Design the upper enclosure of a bench shaker that warms two microplates, 1,500 a year; x runs from the middle, y to the rear, z up from the bench. It stands on a chassis plate with its top at z 44.5, held at (±120, 56) and (±120, -62), and ends at z 13.5 over a bottom plate; a 222 x 150 mm tray orbits by 1 mm with its underside at z 74, on 36 mm cups at (0, -46) and (±55, 28) that reach down inside, while 6 x 13 mm hinge posts rise at (±94, 81), a lid cable at (0, 81), and a switch and socket face rearwards near x 90, below z 36. A sloping front carries a 178 x 41 mm key overlay, a display on 75 x 31 mm hole centres and a key board on 60 x 38 mm; a lid rests on it at (±113, -82), z 70; 10 ml spills must stay out and ethanol wipes do no harm.

A closed shell with this many openings, made 1,500 times a year, justifies a mould. I choose ABS with 3 mm walls and 3° draft.

The tray's cups pass through a 200 x 134 mm opening. A 2 mm kerb round it ends at z 72, 2 mm under the tray. It stands inside the tray's edge, so drips land outside it. At the rear, the posts and cable rise through three 26 mm wide wells that are open behind. A 1.2 mm sill round each slot keeps out liquid that drains along the floor. At the two post slots, though, the sill runs into the well's front wall, which stands only 1 mm from the slot, and the tray's rear edge drips right above, at y 74 to 76. With the sill alone, liquid would enter there by the 0.5 mm gap round the post. The cable slot opens at y 75.7, so drips would fall in beside the cable too. I therefore have all three slots sealed with foam at assembly, so that what lands there runs off over the sill and out behind. Each post gets 1 mm closed-cell foam tape, wrapped round it from z 59 to 62 before it is lowered in, which the slot squeezes to between 0.5 and 0.7 mm. The cable slot gets an 18 x 12 x 6 mm plug of such foam, glued in from z 58 to 64, with a slit in which the cable can still slide as the lid moves.

The front slopes at 22°, with a 1 mm recess for the overlay and a deeper ledge for a window pane. Key holes, window and screw bosses stand upright although the face slopes, so the mould opens straight without slides. Only the small pilot holes must be square to the face, and they are drilled afterwards. The rear port runs out through the lower edge for the same reason. Four bosses reach down to the chassis and take screws from below.

The part in build123d (millimetres):

```python
"""Housing."""

import functools
from build123d import *

UP = (Align.CENTER, Align.CENTER, Align.MIN)
WALL, DRAFT = 3, 3  # housing and lid
SHEET = 1.5
PLATE_T = 6  # chassis plate


def corners(x, y):
    return [(sx * x, sy * y) for sy in (-1, 1) for sx in (-1, 1)]


def both_sides(*points):
    return [(side * x, y) for x, y in points for side in (-1, 1)]


WIDTH, REAR, SHOULDER, NOSE = 270, 95, -119, -160
FOOT_H, TOP_Z = 12, 70
BASE_Z = FOOT_H + SHEET
REAR_R, FRONT_R, EDGE_R = 13, 24, 8
CREASE_Y, SLOPE = -88, 22
OPENING, KERB_H = (200, 134), 2  # under the platform, with a kerb against spills
HOUSING_BOSSES = both_sides((120, 56), (120, -62))
NOTCH_W, NOTCH_Y, NOTCH_Z = 26, 73, 61  # for the hinges and the lid's cable
NOTCH_WALL, SILL_W, SILL_H = 2, 1.5, 1.2  # each notch is a well that drains outward, with a sill round its slot
POST_SLOT, CABLE_SLOT, SLOT_Y = (7.4, 14.4), (17, 11), 81  # foam seals them round the posts and the cable
PORT_X, PORT_W, PORT_H = 91.5, 51, 22.5  # for the switch and the socket
PANEL = Pos(0, CREASE_Y, TOP_Z) * Rot(SLOPE, 0, 0) * Pos(0, -35.5, 0)
FOIL = (178, 41)
RECESS = 1
KEYS_X = 42.5
KEY_PITCH = 17
KEY_H = 0.6
KEYS = [(KEYS_X + (column - 1.5) * KEY_PITCH, row * KEY_PITCH / 2) for row in (1, -1) for column in range(4)]
LCD_AT = (-39, 6)
WINDOW = (60, 16)
PANE = (66, 21)
PANE_T = 1
LCD_HOLES, LCD_FRONT = corners(37.5, 15.5), 7.6  # 1602 display module
LCD_DEPTH = WALL + 0.6 + LCD_FRONT
SWITCH_H = 7
KEY_GAP = 0.05
CONTROL_DEPTH = RECESS - KEY_H + KEY_GAP + SWITCH_H
LCD_SPACER = 4
CONTROL_HOLES = corners(30, 19)
PILOT_D, PILOT_FLOOR = 1.8, 2.1  # for the screws under the panel
PANEL_BOSSES = [(PANEL * Pos(*at) * Pos(x, y, -depth), depth - PILOT_FLOOR) for at, holes, depth in
                ((LCD_AT, LCD_HOLES, LCD_DEPTH - LCD_SPACER), ((KEYS_X, 0), CONTROL_HOLES, CONTROL_DEPTH)) for x, y in holes]
PILLAR_H = 25
CHASSIS_Z = BASE_Z + PILLAR_H
CHASSIS_TOP = CHASSIS_Z + PLATE_T
HINGE_X = 94
SLOTS = [(-HINGE_X, POST_SLOT), (0, CABLE_SLOT), (HINGE_X, POST_SLOT)]


def housing_plan(inset):
    with BuildSketch() as plan:
        with BuildLine():
            Polyline((WIDTH / 2, SHOULDER), (WIDTH / 2, REAR), (-WIDTH / 2, REAR), (-WIDTH / 2, SHOULDER))
            ThreePointArc((-WIDTH / 2, SHOULDER), (0, NOSE), (WIDTH / 2, SHOULDER))
        make_face()
        fillet(plan.vertices().group_by(Axis.Y)[-1], REAR_R)
        fillet(plan.vertices().group_by(Axis.Y)[0], FRONT_R)
        if inset:
            offset(amount=-inset)
    return plan.sketch


@functools.cache
def housing_body(inset):
    """The housing's outer shape, or the room that lies inset inside it."""
    with BuildPart() as body:
        with BuildSketch(Plane.XY.offset(BASE_Z)):
            add(housing_plan(inset))
        extrude(amount=TOP_Z - BASE_Z - inset, taper=DRAFT)
        split(bisect_by=Plane(PANEL).offset(-inset), keep=Keep.BOTTOM)
        fillet(body.edges().filter_by(lambda e: e.bounding_box().min.Z > BASE_Z + 1), EDGE_R - inset)
    return body.part


def housing_moulding():
    with BuildPart() as housing:
        add(housing_body(0))
        add(housing_body(WALL) - notch_blocks(NOTCH_WALL), mode=Mode.SUBTRACT)
        with BuildSketch(Plane.XY.offset(TOP_Z)):
            RectangleRounded(OPENING[0] + 5, OPENING[1] + 5, 12.5)
        extrude(amount=KERB_H, taper=DRAFT)
        with BuildSketch(Plane.XY.offset(TOP_Z - WALL)):
            RectangleRounded(*OPENING, 10)
        extrude(amount=WALL + KERB_H, taper=-DRAFT, mode=Mode.SUBTRACT)
        with Locations(*[(x, y, CHASSIS_TOP) for x, y in HOUSING_BOSSES]):
            Cone(3.5, 4, TOP_Z - WALL - CHASSIS_TOP + 1, align=UP)
            Cone(1.45, 1.2, TOP_Z - WALL - CHASSIS_TOP, align=UP, mode=Mode.SUBTRACT)
        add([panel_boss(place) for place, _ in PANEL_BOSSES])
        add(panel_cuts(), mode=Mode.SUBTRACT)
        with BuildSketch(Plane(PANEL).offset(-RECESS)):
            SlotOverall(FOIL[0] + 0.6, FOIL[1] + 0.6)
        extrude(amount=RECESS + 0.1, taper=-45, mode=Mode.SUBTRACT)
        with BuildSketch(Plane(PANEL * Pos(*LCD_AT, -RECESS - PANE_T))):  # the pane's seat
            RectangleRounded(PANE[0] + 0.3, PANE[1] + 0.3, 1.5)
        extrude(amount=PANE_T + 0.1, taper=-SLOPE - DRAFT, mode=Mode.SUBTRACT)
        add(hinge_notches() + rear_port(), mode=Mode.SUBTRACT)
        add(slot_blocks(0, -NOTCH_WALL), mode=Mode.SUBTRACT)
    return housing.part


def panel_boss(place):
    """An upright boss under the sloping panel, oval so that it takes a screw square to the panel."""
    with BuildPart() as boss:
        with BuildSketch(Plane(place.position + Vector(0, -0.7, -2))):
            SlotOverall(5.8, 4.4, rotation=90)
        extrude(amount=10, taper=-1)
        split(bisect_by=Plane(place), keep=Keep.TOP)
        split(bisect_by=Plane(PANEL).offset(-WALL), keep=Keep.BOTTOM)
    return boss.part


def panel_cuts():
    """The window and the key holes, upright for the mould's core."""
    with BuildPart() as cuts:
        for x, y in (LCD_AT, *KEYS):
            with BuildSketch(Plane((PANEL * Pos(x, y, -2)).position - Vector(0, 0, 6))):
                if (x, y) == LCD_AT:
                    RectangleRounded(WINDOW[0] + 1.5, WINDOW[1] + 0.5, 1.5)
                else:
                    Circle(3.3)
            extrude(amount=12, taper=DRAFT)
        split(bisect_by=Plane(PANEL).offset(-RECESS), keep=Keep.BOTTOM)
    return cuts.part


def notch_blocks(grow):
    """The three notches in the rear edge, grown by so much."""
    with BuildPart() as blocks:
        with BuildSketch(Plane.XY.offset(NOTCH_Z - grow)):
            with Locations(*[(x, NOTCH_Y + 15) for x, _ in SLOTS]):
                Rectangle(NOTCH_W + 2 * grow, 30 + 2 * grow)
        extrude(amount=10 + grow, taper=-DRAFT)
    return blocks.part


def slot_blocks(grow, foot):
    """The slots in the notches' floors, grown by so much, from this height to the sills' top."""
    with BuildPart() as blocks:
        with BuildSketch(Plane.XY.offset(NOTCH_Z + foot)):
            for x, (width, length) in SLOTS:
                with Locations((x, SLOT_Y)):
                    Rectangle(width + 2 * grow, length + 2 * grow)
        extrude(amount=SILL_H - foot, taper=DRAFT)
    return blocks.part


def hinge_notches():
    return notch_blocks(0) - slot_blocks(SILL_W, 0)


def rear_port():
    with BuildPart() as port:
        with BuildSketch(Plane.XZ.offset(-REAR)) as outline:
            with Locations((PORT_X, BASE_Z + PORT_H / 2)):
                Trapezoid(PORT_W + 2, PORT_H, 90 - DRAFT)
            fillet(outline.vertices().group_by(Axis.Y)[-1], 2)
        extrude(amount=2 * WALL)
    return port.part


with BuildPart() as housing:
    add(housing_moulding())
    for place, depth in PANEL_BOSSES:
        with Locations(place):
            Cylinder(PILOT_D / 2, depth, align=UP, mode=Mode.SUBTRACT)

result = housing.part
```
